Two wafer cassettes stand on an aluminium stage plate, 10 mm thick, which rests on one bearer at each end. Design the bearer.

Measure from its front end: x along it, z = 0 on the underside of the stage. The bearer lies on two stainless posts of 25 mm square tube, one at x 0 to 25 and one at x 270 to 295; their tops are at z = -25. The stage is held by M5 x 20 screws from above, at x 42 and 228, over the posts' centre line. They must come out again when the stage is serviced, and there is no reach for a spanner from below.

Half of the loaded stage weighs about 65 N, and an operator may lean on it with 200 N; allow 300 N at mid-span. The frame is stainless, in a clean room, wiped with water and alcohol. 80 a year, two per machine.

With 25 mm between posts and stage, and posts of 25 mm square tube, the same section in 304 fits without packing and welds flush. It is sawn to 295 mm, so it covers both posts.

Strength hardly matters. Over the 245 mm between posts, 300 N bends it with 18.4 N m, and the tube's section modulus, with its rounded corners, is about 1,560 mm³, which gives 12 MPa.

The screws decide the wall. They can't have nuts, so the two M5 threads are cut in the tube's top. A 3 mm wall gives 3.75 turns of the 0.8 mm pitch, where 2 mm would give 2.5. The screws reach 10 mm below the stage, into the hollow, so their length isn't critical.

The bearers are welded into the frame and passivated with it. The threads are drilled and tapped beforehand, while the tube can still lie flat on the drill.

The model, in CadQuery:

```python
"""Stage bearer. Here z = 0 is its own underside, and the underside of the stage lies at z = 25."""

import cadquery as cq

TUBE = 25
STAGE = (295, 710, 10)
PITCH = {5: 0.8}

STAGE_SCREW_D, STAGE_SCREW_LENGTH = 5, 20
STAGE_SCREW_XS = (42, 228)
size = (STAGE[0], TUBE, TUBE)
wall = 3

# Tapped holes for the stage screws, three pitches deeper than their tips.
tap_depth = STAGE_SCREW_LENGTH - STAGE[2] + 3 * PITCH[STAGE_SCREW_D]

bore = (
    cq.Workplane("XY", origin=(0, wall, wall))
    .box(size[0], TUBE - 2 * wall, TUBE - 2 * wall, centered=False)
    .edges("|X")
    .fillet(wall / 2)
)

tube = (
    cq.Workplane("XY")
    .box(*size, centered=False)
    .edges("|X")
    .fillet(1.5 * wall)
    .cut(bore)
    .faces(">Z")
    .workplane(origin=(0, 0, TUBE))
    .pushPoints([(x, TUBE / 2) for x in STAGE_SCREW_XS])
    .hole(STAGE_SCREW_D, tap_depth)
)

result = tube
```
